At a robot's elbow one thick cable conduit ends and a thinner one begins, and both must be held to the forearm. Take the elbow axis as datum, x along the forearm and z upward. A machined pad, 75 mm across, is centred at (176, 0) and has two M8 threads at z = ±24. The 42 mm conduit arrives at (144, 145), running at 112° to x; its clamp has two M6 screws 66 mm apart, across the conduit. The 32 mm conduit leaves at (219, 2) along x, with clamp screws 56 mm apart. The motor comes out within a radius of 155 mm, which must stay free. Moving conduits pull with up to 150 N in any direction. Forty a year.

Both clamps can lie in the pad's plane, so one flat plate carries them, cut from 6 mm S235. The clamps' M6 screws go into threads in the plate, which saves nuts that nobody could reach behind it.

Its shape follows from keeping out of the motor's way. The lower part stands beside the hub, with its inner edge at x = 158, and the upper part leans back over it toward the thick conduit. The closest point is 157 mm from the axis. A 60 mm radius joins the two parts, so the bend has no sharp notch.

The worst pull is 150 N at the upper clamp, square to the plate and away from the pad. The pad's edge gives no hold then, so the plate bends at the upper M8 screw, 121 mm below the pull, where it is 82 mm wide less a 9 mm hole: 18 N·m on 438 mm³ gives 41 MPa, far below the 235 MPa at which S235 yields. Two 9 mm holes take the M8 screws.

CAD program (build123d, mm):

```python
"""Elbow plate, drawn flat: the elbow axis is at x = y = 0, y is the brief's z, and the face at z = 0 lies on the pad."""

from math import acos, atan2, cos, degrees, dist, radians, sin, tan
from typing import NamedTuple
from build123d import *

UP = (0, 0, 1)
FAR = (0, 1, 0)
RIGHT = (1, 0, 0)
PITCH = {3: 0.5, 4: 0.7, 5: 0.8, 6: 1, 8: 1.25, 10: 1.5, 12: 1.75, 16: 2, 20: 2.5}
CORE = {3: 2.5, 4: 3.3, 5: 4.2, 6: 5, 8: 6.8, 10: 8.5, 12: 10.2, 16: 14, 20: 17.5}
CLEAR = {3: 3.4, 4: 4.5, 5: 5.5, 6: 6.6, 8: 9, 10: 11, 12: 13.5, 16: 17.5, 20: 22}
STOCK = 3  # on cast faces that are machined
LEAD = 0.8  # lead-in chamfer of bores, spigots and shaft ends
EDGE_BREAK = 0.5  # ground off the cut edges that a hand meets
THICK_SHEET = 6
CORD, GROOVE_WIDTH, GROOVE_DEPTH = 3, 4, 2.3  # O-rings in faces, squeezed by 23%


class Holes(NamedTuple):
    """Like holes: their mouths, and the way out of the metal. kind: drill, tap, tap through, ream or ream blind."""
    at: list
    out: tuple
    d: float
    depth: float
    kind: str = "drill"
    sink: tuple = ()
    fine: float = 0

    @property
    def pitch(self):
        return self.fine or PITCH[self.d]

    @property
    def drill(self):
        if "ream" in self.kind:
            return round(self.d - (0.2 if self.d < 13 else 0.5), 1)
        return self.d if "tap" not in self.kind else self.d - self.fine if self.fine else CORE[self.d]

    @property
    def blind(self):
        return self.kind in ("tap", "ream blind")

    @property
    def drilled(self):
        return self.depth + (2 * self.pitch if self.kind == "tap" else 0.5 * self.blind)


class Bore(NamedTuple):
    """A face of diameter `face` at `at`, and steps (diameter, depth) below it; the last may be open."""
    at: tuple
    out: tuple
    face: float
    steps: tuple = ()
    open: bool = False


class Spigot(NamedTuple):
    """Round steps (diameter, depth) that stand below `at`, cleared out to the diameter `clear`."""
    at: tuple
    out: tuple
    clear: float
    steps: tuple


class Groove(NamedTuple):
    """The seat of an O-ring in a face; the ring lies against its outer wall."""
    at: tuple
    out: tuple
    bore: float

    @property
    def middle(self):
        return self.bore + 2 * CORD - GROOVE_WIDTH


class Flat(NamedTuple):
    """A milled pad about `at`, with the stock that stands over it."""
    at: tuple
    out: tuple
    length: float
    width: float
    stock: float = STOCK
    corner: float = 25


def polar(r, angle, x=0, y=0):
    return x + r * cos(radians(angle)), y + r * sin(radians(angle))


def ring(centre, out, circle, count, start=0):
    """Points on a bolt circle about y or z."""
    x, y, z = centre
    spots = [polar(circle / 2, start + 360 * k / count) for k in range(count)]
    return [(x + a, y + b, z) if out[2] else (x + a, y, z + b) for a, b in spots]


def clamp_taps(hose, at, out, angle, depth, kind="tap through"):
    """The two screws of a conduit clamp whose conduit runs at `angle`."""
    return Holes(ring(at, out, hose + 24, 2, angle + 90), out, 6, depth, kind)


BIG_HOSE, SMALL_HOSE = 42, 32
PLATE_BOLTS, PLATE_CLAMPS = [(176, -24), (176, 24)], ((144, 145, 112), (219, 2, 0))
ELBOW_PLATE = ((158, -45, 8), (240, -45, 8), (240, 45, 12), (186, 178, 10), (94, 142, 10), (158, 45, 60))


def half_section(points):
    """Points (radius, z), to be revolved about z."""
    points = [p for k, p in enumerate(points) if dist(p, points[k - 1]) > 1e-6]
    return Face(Wire.make_polygon([(r, 0, z) for r, z in points]))


def spun(points):
    return Solid.revolve(half_section(points), 360, Axis.Z)


def tube(outside, inside, z0, z1):
    return spun([(inside / 2, z0), (outside / 2, z0), (outside / 2, z1), (inside / 2, z1)])


def belt(circles):
    """The outline that runs anticlockwise round circles (x, y, r); it is hollow where r is negative."""
    normals = [degrees(atan2(b[1] - a[1], b[0] - a[0]) - acos((a[2] - b[2]) / dist(a[:2], b[:2]))) for a, b in zip(circles, [*circles[1:], circles[0]])]
    edges = []
    for k, (x, y, r) in enumerate(circles):
        start, end, after = normals[k - 1], normals[k], circles[(k + 1) % len(circles)]
        turn = (end - start) % 360 if r > 0 else -((start - end) % 360)
        edges += [Edge.make_three_point_arc(*(polar(r, start + turn * t, x, y) for t in (0, 0.5, 1))), Edge.make_line(polar(r, end, x, y), polar(after[2], end, *after[:2]))]
    return Face(Wire(edges))


def rounded(corners):
    """An anticlockwise polygon whose corners (x, y, r) are rounded."""
    circles = []
    for k, (x, y, r) in enumerate(corners):
        a, b = ((Vector(*corners[j % len(corners)][:2]) - Vector(x, y)).normalized() for j in (k - 1, k + 1))
        centre = Vector(x, y) + (a + b) * (r / abs(a.cross(b).Z))
        circles.append((centre.X, centre.Y, r if b.cross(a).Z > 0 else -r))
    return belt(circles)


def oblong(x0, x1, y0, y1, r):
    return rounded([(x0, y0, r), (x1, y0, r), (x1, y1, r), (x0, y1, r)])


def facing(at, out):
    """The place whose z points along `out`."""
    return Location(Plane(at, RIGHT if abs(out[0]) < 1e-9 else FAR, out))


def prism(face, z0, z1):
    return Pos(0, 0, z0) * Solid.extrude(face, (0, 0, z1 - z0))


def cutters(feature):
    """What a hole pattern, groove, flat, bore or spigot takes away."""
    if isinstance(feature, Holes):
        r, depth, over = feature.d / 2, feature.depth, 6 if feature.sink else 1
        mouth = [(feature.sink[0] / 2, over), (feature.sink[0] / 2, -feature.sink[1]), (r, -feature.sink[1])] if feature.sink else [(r, over)]
        core = feature.drill / 2
        end = [(r, -depth), (core, -depth), (core, -feature.drilled), (0, -feature.drilled - core * tan(radians(20)))] if feature.blind else [(r, -depth - 1), (0, -depth - 1)]
        tool = spun([(0, over), *mouth, *end])
        return [facing(at, feature.out) * tool for at in feature.at]
    if isinstance(feature, Groove):
        return [facing(feature.at, feature.out) * tube(feature.middle + GROOVE_WIDTH, feature.middle - GROOVE_WIDTH, -GROOVE_DEPTH, 1)]
    if isinstance(feature, Flat):
        pad = oblong(-feature.length / 2, feature.length / 2, -feature.width / 2, feature.width / 2, feature.corner)
        return [facing(feature.at, feature.out) * prism(pad, 0, feature.stock + 1)]
    points, z = [], 0
    for d, depth in feature.steps:
        points += [(d / 2 + (LEAD if isinstance(feature, Bore) else -LEAD), z), (d / 2, z - LEAD), (d / 2, -depth)]
        z = -depth
    if isinstance(feature, Spigot):
        return [facing(feature.at, feature.out) * spun([*points, (feature.clear / 2, z), (feature.clear / 2, 0)])]
    rim = feature.face / 2 or points[0][0]
    end = [(points[-1][0], z - 1), (0, z - 1)] if feature.open else [(0, z)]
    return [facing(feature.at, feature.out) * spun([(0, 3 * STOCK), (rim, 3 * STOCK), (rim, 0), *points, *end])]


def machine(*features):
    """Cuts bores, flats and then holes into the piece that is being built."""
    for feature in features:
        if not isinstance(feature, Holes):
            add(cutters(feature), mode=Mode.SUBTRACT)
    holes = [tool for feature in features if isinstance(feature, Holes) for tool in cutters(feature)]
    if holes:
        add(holes, mode=Mode.SUBTRACT)


def plate(face, thickness, *features, holes=(), broken=None):
    """A flat piece on z = 0, with cut holes (x, y, diameter) and machined features; `broken` picks the edges of each side that are broken."""
    with BuildPart() as part:
        with BuildSketch():
            add(face)
            for x, y, d in holes:
                with Locations((x, y)):
                    Circle(d / 2, mode=Mode.SUBTRACT)
        extrude(amount=thickness)
        if broken:
            chamfer([edge for side in part.faces().filter_by(Plane.XY) for edge in broken(side)], EDGE_BREAK)
        machine(*features)
    return part.part


def plate_taps(clamps):
    return [clamp_taps(hose, (x, y, THICK_SHEET), UP, angle, THICK_SHEET) for hose, x, y, angle in clamps]


ELBOW_CLAMPS = [(hose, *place) for hose, place in zip((BIG_HOSE, SMALL_HOSE), PLATE_CLAMPS)]

result = plate(rounded(ELBOW_PLATE), THICK_SHEET, *plate_taps(ELBOW_CLAMPS), holes=[(x, y, CLEAR[8]) for x, y in PLATE_BOLTS])
```
